A quadcopter's battery rides on a small platform above its electronics. We need 5,000 of these platforms a year. Positions are from the aircraft's centre.

- It rests on four posts with M2 threads: 7.8 mm to each side at 21.1 mm forward, and 6.2 mm to each side at 28.3 mm aft.
- The pack is 17 mm wide and weighs 30 g. It is held by a 15 x 43 mm adhesive pad from 18 mm forward to 25 mm aft. Nothing may stand up and dent its soft cells.
- A 100 g shock makes the pack push with 29 N.
- Radio modules up to 13 mm wide are taped underneath.
- A plug holder bears on the back edge, 31 mm aft.
- A USB plug body 10.6 mm wide passes the front right post at 45 degrees. Its centreline runs 8.0 mm from the post's axis, on the outboard and aft side.
- Propellers sweep to 12.3 mm from the centreline, just above.
- Outdoors, 0 to 35 °C; as light as possible.

With 29 N spread over the pad's 43 mm, midway between posts 49.4 mm apart, the bending moment is 14.5 x (24.7 - 10.75), about 202 N mm. The middle, 17.6 mm wide and 1.5 mm thick, has a section modulus of 6.6 mm³, so it sees 31 MPa. Phenolic laminate bears that easily and is lighter than glass-epoxy. It also insulates the modules taped below.

The outline is routed from sheet. It follows the pad and the pack closely, and it widens at the front posts to 10.4 mm from the centreline, inside the propellers' sweep. It also flares to 10.3 mm at 13.8 mm aft, which the rear posts don't need. Before it is made, the sides should run straight from the 8.8 mm waist to the back edge, which saves about 0.06 g. Behind each front post the shoulder is cut at 45 degrees, which leaves the USB plug 0.3 mm. The left side mirrors it.

The four 2.2 mm holes are countersunk at 90 degrees to 3.8 mm, so the screw heads lie flush under the pack. The countersink is 0.8 mm deep and leaves 0.7 mm of laminate below it.

CAD program (FreeCAD, mm):

```python
"""Deck."""

import math

import FreeCAD as App
import Part
from FreeCAD import Vector

M2_CLEAR = 2.2
FLAT_HEAD_D = 3.8  # countersunk under the pack
TAIL_END = (8.7, 31, 2.5)
FRONT_POST, REAR_POST = (7.8, -21.1), (6.2, 28.3)
POSTS = [(side * x, y) for x, y in (FRONT_POST, REAR_POST) for side in (-1, 1)]
DECK_T = 1.5
DECK_EDGE = [(10.4, -23.7, 2.5), (10.4, -20.3, 2), (7.8, -17.7, 1.5), (8.8, -13.5, 3), (8.8, 11.8, 1.5), (10.3, 13.8, 1), TAIL_END]  # its shoulder passes the USB plug


def rounded_outline(corners):
    """A face through corners (x, y, radius)."""
    points = [Vector(x, y, 0) for x, y, radius in corners]
    arcs = []
    for i, (x, y, radius) in enumerate(corners):
        corner = points[i]
        back = (points[i - 1] - corner).normalize()
        ahead = (points[(i + 1) % len(points)] - corner).normalize()
        half_angle = back.getAngle(ahead) / 2
        setback = radius / math.tan(half_angle)
        to_middle = (back + ahead).normalize() * (radius / math.sin(half_angle) - radius)
        arcs.append((corner + back * setback, corner + to_middle, corner + ahead * setback))
    edges = []
    for i, (start, middle, end) in enumerate(arcs):
        edges.append(Part.LineSegment(arcs[i - 1][2], start).toShape())
        edges.append(Part.Arc(start, middle, end).toShape())
    return Part.Face(Part.Wire(edges))


def both_sides(half):
    """The corners of one side, and then their mirror images in x."""
    return half + [(-c[0], *c[1:]) for c in reversed(half)]


outline = rounded_outline(both_sides(DECK_EDGE))
deck = outline.extrude(Vector(0, 0, DECK_T))
for x, y in POSTS:
    deck = deck.cut(Part.makeCylinder(M2_CLEAR / 2, DECK_T + 2, Vector(x, y, -1)))
    # a 90 degree countersink is as deep to its tip as its radius
    deck = deck.cut(Part.makeCone(0, FLAT_HEAD_D / 2, FLAT_HEAD_D / 2, Vector(x, y, DECK_T - FLAT_HEAD_D / 2)))

result = deck
Part.show(result)
```
